Design the end wall of a machine cabinet, where cables and air enter. From the deck upward and from the centre line sideways, plus to the left as seen from outside, it takes an M32 conduit gland at (−130, 50), an M25 gland at (110, 95), an M20 gland at (195, 95), two M16 sockets at (−30, 285) and (20, 285), and an M16 air union at (−130, 345). The long walls turn in by 30 mm at this end, from ±250, and the wall lies behind these returns. They also have 30 mm feet on the deck, and their returns begin 7 mm above it. The roof's bend begins 720 mm up. The wall is wiped wet and tugged by cables; 150 a year.

Six fittings and a wet cloth call for a flat stainless face with round holes. I use 2 mm 304, laser-cut with the holes in the same pass, then folded once.

The face is 488 mm wide and 720 mm high. It overlaps each long wall's return by 24 mm, enough for a lap weld, and stops where the roof's bend begins. At the bottom a 30 mm foot folds inward to sit on the deck. The foot is narrower, to lie between the feet of the long walls instead of riding up on them. The space is 440 mm wide. A foot of the same width would have no play, and a small folding error would make it jam or ride up, so it is 438 mm wide.

The lower corners have to keep wash water out. A face that ended where the foot's bend begins, 5 mm above the deck and below the long walls' returns, would leave a slot 25 mm wide at each side. So beside the foot the face runs 5 mm further, down to the deck, parted from the foot by a slit 1 mm wide and 6 mm high; slits and corners are then welded shut.

Each hole is 0.5 mm larger than its thread: 32.5, 25.5, 20.5 and three of 16.5 mm. The fittings' lock nuts clamp on the flat sheet, so it needs no threads. One fold keeps the press work short.

The part in build123d (millimetres):

```python
"""Cabinet end.

The origin is the middle of the outer face, 360 mm above the deck; x runs sideways, y up and z into the cabinet.
The heights z in the lists of fittings count from the floor, which lies 135 mm below the top of the deck.
"""

import math
from build123d import *

class SheetForm:
    """The sizes of a folded sheet."""

    def __init__(self, length, width, t, r, span, sides):
        self.length, self.width, self.t, self.r, self.span, self.sides = length, width, t, r, span, sides


class SKID:
    z1 = 135  # the top of the deck


class CABINET:
    t, r, half, top, flange = 2, 3, 250, 860, 30


class AIR:
    """The air unit on the end wall."""
    y, z = -130, 480


class SLIT:
    """Between the foot and the face beside it; it ends 1 mm above the bend."""
    w, h = 1, 6


WALL_H = CABINET.top - CABINET.t - CABINET.r - SKID.z1
WALL_Z = SKID.z1 + WALL_H / 2
END_GLANDS = {"Conduit gland": (32, 26, -130, 185), "Arm cable gland": (25, 14, 110, 230), "Mains gland": (20, 11, 195, 230)}  # thread, cable, y, z
CELL_SOCKETS = {"Infeed socket": (5, -30, 420), "Scanner socket": (8, 20, 420)}  # on the end wall: poles, y, z


def polar(r, angle, z=0):
    return Vector(r * math.cos(math.radians(angle)), r * math.sin(math.radians(angle)), z)


def sheet_form(length, width, t, r, span=None, **sides):
    """A folded sheet whose outer face, length x width, lies on z = 0. Its sides east, north, west and south may each fold up a flange (angle, outside length), span wide if given."""
    return SheetForm(length=length, width=width, t=t, r=r, span=span, sides={{"east": 0, "north": 90, "west": 180, "south": 270}[k]: flange for k, flange in sides.items()})


def setback(form, angle):
    return (form.r + form.t) * math.tan(math.radians(angle / 2))


def flat_reach(form, side):
    """From the middle of the face to where it ends, or begins to bend, on that side."""
    return (form.width if side % 180 else form.length) / 2 - setback(form, form.sides.get(side % 360, (0, 0))[0])


def flange_span(form, side):
    """A flange stops one thickness short of a neighbouring bend."""
    if form.span:
        return [-form.span / 2, form.span / 2]
    return [way * (flat_reach(form, side + 90 * way) - form.t * ((side + 90 * way) % 360 in form.sides)) for way in (-1, 1)]


def folded(form):
    with BuildPart() as sheet:
        with BuildSketch():
            east, north, west, south = (flat_reach(form, side) for side in (0, 90, 180, 270))
            with Locations(((east - west) / 2, (north - south) / 2)):
                Rectangle(east + west, north + south)
        extrude(amount=form.t)
        for side, (angle, length) in form.sides.items():
            corner = Vector(flat_reach(form, side) + setback(form, angle), 0)
            low, high = flange_span(form, side)
            with BuildSketch(Plane(polar(high, side + 90), polar(1, side), polar(1, side - 90))):
                with BuildLine():
                    FilletPolyline((flat_reach(form, side) - 1, 0), corner, corner + polar(length, angle), radius=form.r + form.t)
                    offset(amount=form.t, side=Side.LEFT)
                make_face()
            extrude(amount=high - low)
    return sheet.part


RETURN = (90, CABINET.flange)
# The foot has 1 mm of play on each side, between the feet of the long walls
CABINET_END = sheet_form(2 * (CABINET.half - CABINET.t - CABINET.r - 1), WALL_H, CABINET.t, CABINET.r, 2 * (CABINET.half - CABINET.flange - 1), south=RETURN)

holes = [(thread, y, z) for thread, _, y, z in END_GLANDS.values()] + [(16, y, z) for _, y, z in CELL_SOCKETS.values()] + [(16, AIR.y, AIR.z)]
with BuildPart() as end:
    add(folded(CABINET_END))
    with BuildSketch():  # beside the foot the face runs down to the deck
        with Locations((0, -WALL_H / 2)):
            Rectangle(CABINET_END.length, SLIT.h, align=(Align.CENTER, Align.MIN))
            Rectangle(CABINET_END.span + 2 * SLIT.w, SLIT.h, align=(Align.CENTER, Align.MIN), mode=Mode.SUBTRACT)
    extrude(amount=CABINET.t)
    with Locations(*[(side * (CABINET_END.span + SLIT.w) / 2, -WALL_H / 2) for side in (-1, 1)]):
        Box(SLIT.w, SLIT.h, CABINET.t, align=(Align.CENTER, Align.MIN, Align.MIN), mode=Mode.SUBTRACT)
    for thread, y, z in holes:
        with Locations((y, z - WALL_Z)):
            Hole(thread / 2 + 0.25, CABINET.t)

result = end.part
```
